This is the chassis of a 55 g, two-axle H0 van; everything else is fixed to it. Heights are from the wheel flanges' lowest point, lengths from the van's middle.

- Wheelsets: axles at ±28.5, height 7.2; journals 1.1 diameter, 1.45 long; shoulders 24.1 apart; wheels 14.4 diameter, 20.6 over their faces. They go in complete, from below.
- Body: stands at height 17.1 on 2.4 × 0.3 tabs, at 10.2 off centre, ±20 along, and 8 off centre, ±41.85 along.
- End plates: inner faces at ±51, held by 1.4 rivets at height 14.4, 9.6 off centre.
- Couplers: 1.5 rivet tails at ±44.5, pulled with 2 N. Stop their 1.8 wide inner arm at 15° each way, 7 inboard of the pivot, at height 14.7.
- Coupler springs: anchor each at ±21.2, height 9.9.
- Steps up to the platform at all four corners, within 38 overall width.
- Indoor use; 100,000 a year.

One piece of 0.5 mm S355 strip does all these jobs, so nothing has to be joined or aligned. At 100,000 a year a progressive die pays; paint follows.

The floor folds down into side beams 26.8 mm apart over their faces. The axle guards continue from the beams and crank inward at 30° to a 24.6 mm gap, which gives the axle 0.5 mm of end float. Their 1.3 mm holes leave the journals 0.2 mm of play. To take a wheelset, a pair of guards must spring apart by 24.1 + 1.45 − 24.6 = 0.95 mm, so the strip has to be springy. A 15 mm wide gusset spreads each guard's root into the beam.

The upper step is cut from the hanger of the lower one, so two treads need no extra metal. The coupler's stops and the spring's anchor are lugs bent down from windows in the floor. Slots of 3 × 0.8 mm take the body's tabs with room to enter. Flanges bent down at each end back up the end plates.

CAD program (FreeCAD, mm):

```python
"""Underframe. Floor with side beams, steps and axle guards; the guards spring apart to take the wheelsets."""

from math import cos, radians, sin, tan

import FreeCAD as App
import Part
from FreeCAD import Vector

FLANGE_D = 14.4
AXLE_Z = FLANGE_D / 2
AXLE_Y = 28.5
FRAME_T, FRAME_R, FRAME_W, FLOOR_Z, BEAM_Z = 0.5, 0.5, 26.8, 17.1, 12.2
FRAME_Y, END_FLANGE_X, RELIEF = 51, (3.6, 12.3), 0.6
STEP_L, STEP_STRAP = 10, 2.5
UPPER_STEP, LOWER_STEP, STEP_WINDOW_Z = (16, 12.65), (17.1, 8), 9.6
GUARD_GAP, GUARD_Z, CRANK_Z, CRANK, BEARING_D = 24.6, 4.7, 10.1, 30, 1.3
GUARD_W, GUSSET_W, GUSSET_H = 7, 15, 1.6
UNDER_Z = FLOOR_Z - FRAME_T
BUFFER_X = 9.6
BUFFER_Z = 14.4
RIVET_HOLE = 1.5
TIN = 0.3
BODY_Y = 42
SLOT_W = 0.8
SLOT_L = 3
SILL_TAB_X = 10.2
SILL_TAB_Y = 20
END_TAB_X = 8
STRIP = 0.5
PIVOT_Y = 44.5
SWING = 15
PIVOT_PLAY = 0.2
PIVOT_TAIL_HOLE = 1.6
KNEE, ARM_L, ARM_SLOPE, STOP_ARM, STOP_W, STOP_Z, STOP_WINDOW = 3.3, 8, 21, 7, 2.5, 14, 4.7  # the shank's inner arm and its stops
LUG_W, LUG_BACK, LUG_NOSE, LUG_WINDOW = 1.8, 2.2, 0.8, 12.1  # the spring's lugs
SPRING_WIRE = 0.2
SPRING_L = 13
SPRING_HOLE = 0.6
SPRING_SLOPE = 15  # the spring's line aims at the pivot, so that it seats the shank flat on the rivet's head
SHANK_Z = UNDER_Z - PIVOT_PLAY - STRIP / 2
LUG_EYE = (SPRING_HOLE - SPRING_WIRE) / 2
STOP_X = LUG_W / 2 / cos(radians(SWING)) + STOP_ARM * tan(radians(SWING))


def step(point, length, angle):
    """The point that lies length further on, at that angle."""
    return point[0] + length * cos(radians(angle)), point[1] + length * sin(radians(angle))


def section(points, t, r):
    """Bent strip, t thick about the line through points, with inside radius r."""
    normal = (points[1] - points[0]).cross(points[2] - points[1]).normalize()

    def beside(point, run):
        return point + normal.cross(run) * (t / 2)

    last = beside(points[0], (points[1] - points[0]).normalize())
    edges = []
    # Up the left side of the line, around its end, and back down the other side
    for way in points, points[::-1]:
        runs = [(b - a).normalize() for a, b in zip(way, way[1:])]
        for corner, into, out in zip(way[1:], runs, runs[1:]):
            half = into.getAngle(out) / 2
            reach = (r + t / 2) * tan(half)
            centre = corner + (out - into).normalize() * ((r + t / 2) / cos(half))
            a, b = beside(corner - into * reach, into), beside(corner + out * reach, out)
            middle = centre + (corner - centre).normalize() * (a - centre).Length
            edges += [Part.makeLine(last, a), Part.Arc(a, middle, b).toShape()]
            last = b
        a, b = beside(way[-1], runs[-1]), beside(way[-1], runs[-1] * -1)
        edges += [Part.makeLine(last, a), Part.makeLine(a, b)]
        last = b
    return Part.Face(Part.Wire(edges))


def across(y, *points):
    """Points in the x-z plane at y."""
    return [Vector(px, y, pz) for px, pz in points]


def along(x, *points):
    """Points in the y-z plane at x."""
    return [Vector(x, py, pz) for py, pz in points]


def round_end(strip, direction, radius):
    """Round the corners of the strip's end that lies furthest in that direction."""
    end_face = max(strip.Faces, key=lambda face: face.CenterOfMass.dot(direction))
    corners = sorted(end_face.Edges, key=lambda edge: edge.Length)[:2]
    return strip.makeFillet(radius, corners)


def both_ends(*shapes):
    """The shapes, at both ends of the frame."""
    return [*shapes, *(shape.mirror(Vector(0, 0, 0), Vector(0, 1, 0)) for shape in shapes)]


def all_corners(*shapes):
    """The shapes, at both ends and on both sides of the frame."""
    shapes = both_ends(*shapes)
    return shapes + [shape.mirror(Vector(0, 0, 0), Vector(1, 0, 0)) for shape in shapes]


def on_arm(length):
    """The y and z of a point on the shank's inner arm, that far from the knee."""
    return step((PIVOT_Y - KNEE, SHANK_Z), -length, ARM_SLOPE)


def on_spring(length):
    """The y and z of a point on the spring's line, that far from the arm's eye."""
    return step(on_arm(ARM_L), -length, SPRING_SLOPE)


def spring_hole(at, slope):
    """The hole that the spring hooks into, square to a strip of that slope."""
    axis = Vector(0, -sin(radians(slope)), cos(radians(slope)))
    return Part.makeCylinder(SPRING_HOLE / 2, 2 * STRIP, Vector(0, *at) - axis * STRIP, axis)


def floor_slot(x, y, length, width):
    """A rectangular opening through the floor, centred on x and y."""
    return Part.makeBox(length, width, FRAME_T, Vector(x - length / 2, y - width / 2, UNDER_Z))


t, r = FRAME_T, FRAME_R
x, z, end, bearing = (FRAME_W - t) / 2, FLOOR_Z - t / 2, FRAME_Y - t - r, (GUARD_GAP + t) / 2
knee = CRANK_Z - (x - bearing) / tan(radians(CRANK))
guard = section(
    across(AXLE_Y + GUARD_W / 2, (x, BEAM_Z), (x, CRANK_Z), (bearing, knee), (bearing, GUARD_Z)), t, r
).extrude(Vector(0, -GUARD_W, 0))
guard = round_end(guard, Vector(0, 0, -1), 2)
guard = guard.cut(
    Part.makeCylinder(BEARING_D / 2, 2 * t, Vector(bearing - t, AXLE_Y, AXLE_Z), Vector(1, 0, 0))
)
gusset = along(
    x - t / 2,
    (AXLE_Y + GUSSET_W / 2, BEAM_Z),
    (AXLE_Y - GUSSET_W / 2, BEAM_Z),
    (AXLE_Y - GUARD_W / 2, BEAM_Z - GUSSET_H),
    (AXLE_Y + GUARD_W / 2, BEAM_Z - GUSSET_H),
)
gusset = Part.Face(Part.makePolygon(gusset + gusset[:1])).extrude(Vector(t, 0, 0))
guard = guard.fuse(gusset)

frame = section(
    across(end, (-x, BEAM_Z), (-x, z), (x, z), (x, BEAM_Z)), t, r
).extrude(Vector(0, -2 * end, 0))

# Steps: the upper tread is cut out of the lower one's hanger
lower_step = section(
    across(end, (x, BEAM_Z), (x, LOWER_STEP[1]), LOWER_STEP), t, r
).extrude(Vector(0, -STEP_L, 0))
lower_step = round_end(lower_step, Vector(1, 0, 0), 0.5)
root = UPPER_STEP[1] + t / 2 + r + RELIEF
step_window = Part.makeBox(
    t,
    STEP_L - 2 * STEP_STRAP,
    root - STEP_WINDOW_Z,
    Vector(x - t / 2, end - STEP_L + STEP_STRAP, STEP_WINDOW_Z),
)
upper_step = section(
    across(end - STEP_STRAP - RELIEF, (x, root), (x, UPPER_STEP[1]), UPPER_STEP), t, r
).extrude(Vector(0, -(STEP_L - 2 * (STEP_STRAP + RELIEF)), 0))
upper_step = round_end(upper_step, Vector(1, 0, 0), 0.5)

# End flange that the end plate is riveted to
end_flange = section(
    along(END_FLANGE_X[0], (end - 1, z), (FRAME_Y - t / 2, z), (FRAME_Y - t / 2, BEAM_Z)), t, r
).extrude(Vector(END_FLANGE_X[1] - END_FLANGE_X[0], 0, 0))
rivet_hole = Part.makeCylinder(
    RIVET_HOLE / 2, t, Vector(BUFFER_X, FRAME_Y, BUFFER_Z), Vector(0, -1, 0)
)

# Slots for the body's tabs, the pivot's hole, and the windows that the lugs are cut from
stop_y, lug = PIVOT_Y - STOP_ARM + t / 2, on_spring(SPRING_L + LUG_BACK)
lug_y = lug[0] - (z - lug[1]) * tan(radians(SPRING_SLOPE))
stop_root, lug_root = stop_y + t / 2 + r + RELIEF, lug_y - t / 2 - r - RELIEF
sill_slot = floor_slot(SILL_TAB_X, SILL_TAB_Y, SLOT_W, SLOT_L)
end_slot = floor_slot(END_TAB_X, BODY_Y - TIN / 2, SLOT_L, SLOT_W)
pivot_hole = Part.makeCylinder(PIVOT_TAIL_HOLE / 2, t, Vector(0, PIVOT_Y, UNDER_Z))
stop_window = floor_slot(
    STOP_X + STOP_W / 2, stop_root - STOP_WINDOW / 2, STOP_W + 2 * RELIEF, STOP_WINDOW
)
lug_window = floor_slot(0, lug_root + LUG_WINDOW / 2, LUG_W + 2 * RELIEF, LUG_WINDOW)
stop = section(
    along(STOP_X, (stop_root, z), (stop_y, z), (stop_y, STOP_Z)), t, r
).extrude(Vector(STOP_W, 0, 0))

spring_lug = section(
    along(-LUG_W / 2, (lug_root, z), (lug_y, z), lug, on_spring(SPRING_L - LUG_NOSE)), t, r
).extrude(Vector(LUG_W, 0, 0))
spring_lug = spring_lug.cut(spring_hole(on_spring(SPRING_L + LUG_EYE), SPRING_SLOPE))

frame = frame.fuse(all_corners(guard, lower_step, end_flange))
frame = frame.cut(
    all_corners(step_window, rivet_hole, sill_slot, end_slot, stop_window)
    + both_ends(pivot_hole, lug_window)
)
frame = frame.fuse(all_corners(upper_step, stop) + both_ends(spring_lug))

result = frame.removeSplitter()
Part.show(result)
```
